A grab's rotator has an open gear mesh that must be kept free of scrap. Design the lid over its pinion. From the pinion's axis: the pinion is 68 mm across and its end face stops 2 mm short of the lid. A curved guard wall stands round its outer side, 42 mm in radius inside and 46 outside, and the lid is welded on that wall's edge. The big gear turns about an axis 190 mm away and is 163.4 mm in radius over its teeth. A flange of 165 mm radius turns with it, starting 2 mm beyond the lid's outer face. Scrap knocks against the lid. Forty a year.

The lid has to cover as much of the pinion as it can without touching the turning gear and flange. That gives its outline: a disc of 46 mm radius, flush with the guard wall, with a bite taken out by a 170 mm radius about the big gear's axis. The bite clears the flange by 5 mm and the teeth by 6.6.

What is left is 66 mm deep along the line between the axes. It covers the pinion's outer side, where scrap would otherwise drop in. The side toward the gear is closed by the turning flange, apart from a gap of 5.4 mm from edge to edge: 5 across and 2 along the axis.

It is laser-cut from 4 mm S355, as thick as the wall it sits on, so one light weld round the rim joins them. Being welded, it has no screws to shear off or shake loose, and the pinion can leave by the other end with its motor.

CAD program (FreeCAD, mm):

```python
"""Pinion cap."""

import math

import FreeCAD as App
import Part
from FreeCAD import Vector

HEAD_R = 175
GUARD_T = 5
PINION_GUARD_R = 46
PINION_GUARD_T = 4
ROTATOR_MODULE, ROTATOR_TEETH, ROTATOR_PINION = 4, 80, 15
ROTATOR_MOTOR_R = ROTATOR_MODULE * (ROTATOR_TEETH + ROTATOR_PINION) / 2

# Corners where the guard circle meets the head clearance circle
clearance_r = HEAD_R - GUARD_T
corner_x = (clearance_r**2 - PINION_GUARD_R**2 - ROTATOR_MOTOR_R**2) / (2 * ROTATOR_MOTOR_R)
corner_y = math.sqrt(PINION_GUARD_R**2 - corner_x**2)
top = Vector(corner_x, corner_y, 0)
bottom = Vector(corner_x, -corner_y, 0)

outer = Part.Arc(bottom, Vector(PINION_GUARD_R, 0, 0), top)
inner = Part.Arc(top, Vector(clearance_r - ROTATOR_MOTOR_R, 0, 0), bottom)
profile = Part.Face(Part.Wire([outer.toShape(), inner.toShape()]))
cap = profile.extrude(Vector(0, 0, PINION_GUARD_T))

result = cap
Part.show(result)
```
